The deck frame of a towing robot needs its two short members, front and rear, and one design should serve for both. That makes 24 a year.

- Neighbours: corner tubes, 25.4 mm square with 2.1 mm wall. The frame's middle line turns 45° at ±272 mm from the member's middle. The side tubes have the vents, and all mitres are open inside.
- Deck screws, M6, come from above at ±117 and ±222 mm, 9.8 mm in from the member's outer face. There is no access from inside.
- At the rear, a hitch plate is welded on the outer face, with braces at ±62 mm. A cart can jerk it backwards with 1,500 N, level with the tube's middle to within 2 mm.
- Both members carry welded lugs for the body panels at ±244 mm.

The jerk from the cart sizes this part. Leaving out the help of the braces' far ends, 750 N at each brace line gives 750 × (272 − 62) = 157 N m. In 25.4 × 2.1 mm tube that is about 120 MPa, against roughly 205 MPa yield for 304. So the corner tubes' section will do, and the load acts almost at its middle, with little twist.

The tube is sawn at 22.5° at both ends, 555 mm long on the outer face and 533 mm on the inner.

Four 9 mm holes in the upper wall take M6 rivet nuts. They lie 2.9 mm outside the tube's middle, where the deck's screws come down. The nuts' 13 mm flanges still rest on the flat, just inside the rounded edge.

The outer face stays plain for the welded plate and lugs. The tube breathes through its open mitres, so it has no vent of its own.

CAD program (OpenSCAD, mm):

```openscad
// Top end.

$fn = 96;

SKIN = 1.52;
SLAB = 12.7;
TOP_TUBE = 25.4;
TOP_WALL = 2.1;
TUBE_R = 3;
MITRE = 22.5;
UP_L = 1070;
DECK_SIDE_X = 328;
DECK_END_X = [-222, -117, 117, 222];
DECK_END_Y = UP_L / 2 - 24;
RIVET_NUT = 9;  // body
TOP_L = UP_L - 2 * (SKIN + SLAB) - TOP_TUBE;
TOP_W = 2 * DECK_SIDE_X;
TOP_CUT = 56;

aside = DECK_END_Y - TOP_L / 2;
length = TOP_W - 2 * TOP_CUT;  // on the middle line
x = length / 2;
end = TOP_TUBE * tan(MITRE);

module rounded_square(size, r) {
    offset(r = r) square(size - 2 * r, center = true);
}

module tube() {
    rotate([90, 0, 90])
        linear_extrude(2 * (x + end), center = true)
            difference() {
                rounded_square(TOP_TUBE, TUBE_R);
                rounded_square(TOP_TUBE - 2 * TOP_WALL, TUBE_R - TOP_WALL);
            }
}

module mitres() {
    linear_extrude(2 * TOP_TUBE, center = true)
        polygon([
            [end - x, -TOP_TUBE],
            [x - end, -TOP_TUBE],
            [x + end, TOP_TUBE],
            [-x - end, TOP_TUBE]
        ]);
}

difference() {
    intersection() {
        tube();
        mitres();
    }
    for (hole_x = DECK_END_X)
        translate([hole_x, aside, TOP_TUBE / 2])
            cylinder(d = RIVET_NUT, h = 4 * TOP_WALL, center = true);
}
```
